- Carries mortar, without turning, through the hollow shaft of a motor to its spinner. Datum: the rear face of the motor's cover, z = 0, with z forward.
- Cover: a 30 mm bore, 11 mm long. Shaft: a 32 mm bore, turning at up to 8,800 rpm.
- Two 30 mm lip seals turn on the tube, between z = 204 and 221. It enters them from behind.
- The spinner's floor, its nose cone, turns round the tube with a 31 mm bore and ends at z = 225; mortar must leave beyond it. A deflector's tip stands at 229.
- Behind the cover, a gland with a recess 44.1 mm wide clamps the tube with about 20 kN. Its clamping face lies 5 mm behind the cover.
- A 33 × 25 mm flat seal presses on the tube's rear end.
- Up to 40 L/min of sandy mortar; 40 bar when blocked.
- A worn tube sticks, and must be drawn out backwards.
- 25 a year, plus spares.

This is a wear liner and a seal track in one, so it is 420 stainless, turned, hardened to 50 HRC and ground where it fits and seals.

The bore is a plain 25 mm from end to end, with no step for mortar to set on; water washes it through. The outside is 29.97 mm, which slips into the cover and stays 1 mm clear of the spinning shaft, and 0.5 mm clear of the spinner's floor. At 40 bar the 2.5 mm wall carries 4 × 12.5 / 2.5 = 20 MPa.

The mouth is at 228 mm, 3 mm beyond the spinner's floor. Its last 3 mm taper to 27.5 mm, so the seal lips ride up without being cut.

A collar at the rear, 5 mm thick, is clamped between gland and cover, and its ground face holds the long tube square. Next to the cover it is 38 mm across, and behind that 44. The 2 mm gap under this rim takes two levers when a worn tube must come out.

CAD program (FreeCAD, mm):

```python
"""Feed tube. A hard wear liner, held square by its ground collar. It stays in for the wash: with the spinner running, water follows the mortar through the
one smooth bore and out between the blades, and the nose is then greased. Nothing behind the front lip gets wet.
A worn tube is changed on the bench, with new seals: the nose cone comes off first, the tube's end is wiped, and two levers under its rim draw it out backwards."""

import FreeCAD as App
import Part
from FreeCAD import Vector

EDGE = 0.5
FRONT_T = 37
REAR_T = 25
COVER_T = 30
ROOM_L = 70
SLIP = 0.03
MAZE_GAP = 1
HUB_L = 44
CONE_T = 16
CONE_RISE = 2
MORTAR_BORE, FEED_D, FEED_COLLAR_D, FEED_COLLAR_T, FEED_LEAD = 25, 30, 38, 5, (27.5, 3)
FEED_FLANGE_D, FEED_FLANGE_T = 44, 3  # the collar's rim stands off the cover, for two levers
FEED_PROUD = 3  # its mouth stands beyond the nose cone, between the blades
HUB_AT = ROOM_L / 2 + FRONT_T + MAZE_GAP
CONE_AT = HUB_AT + HUB_L
BLADE_AT = CONE_AT + CONE_T
COVER_AT = ROOM_L / 2 + REAR_T  # this and FEED_AT are measured backwards from the motor's middle, the three above forwards
FEED_AT = COVER_AT + COVER_T
FEED_L = FEED_AT + BLADE_AT + CONE_RISE + FEED_PROUD


def steps(*rows):
    """A turned face from rows of (diameter, from, to), each with chamfers at its two ends if it has any."""
    return [corner for d, z0, z1, *c in rows for corner in ((d, z0, c[0] if c else 0), (d, z1, c[1] if c else 0))]


FEED_TUBE = [*steps(
    (FEED_FLANGE_D, -FEED_COLLAR_T, FEED_FLANGE_T - FEED_COLLAR_T, EDGE, EDGE),
    (FEED_COLLAR_D, FEED_FLANGE_T - FEED_COLLAR_T, 0, 0, EDGE),
    (FEED_D - SLIP, 0, FEED_L - FEED_LEAD[1])), (FEED_LEAD[0], FEED_L, 0)], steps((MORTAR_BORE, -FEED_COLLAR_T, FEED_L))


def contour(outside, inside):
    """The corners (radius, 0, z) of a turned section, up the outside and back down the inside, with their chamfers."""
    loop = [(Vector(d / 2, 0, z), c) for d, z, c in outside + inside[::-1]]
    corners = []
    for k, (point, c) in enumerate(loop):
        beside = loop[k - 1][0], loop[(k + 1) % len(loop)][0]
        corners += [point + (other - point).normalize() * c for other in beside] if c else [point]
    return corners


def section(outside, inside):
    corners = contour(outside, inside)
    return Part.Face(Part.makePolygon(corners + corners[:1]))


tube = section(*FEED_TUBE).revolve(Vector(0, 0, 0), Vector(0, 0, 1), 360)
for z in (0, FEED_FLANGE_T - FEED_COLLAR_T):
    circles = [e for e in tube.Edges if isinstance(e.Curve, Part.Circle) and abs(e.CenterOfMass.z - z) < 0.1]
    tube = tube.makeFillet(EDGE, [min(circles, key=lambda e: e.Curve.Radius)])

result = tube
Part.show(result)
```
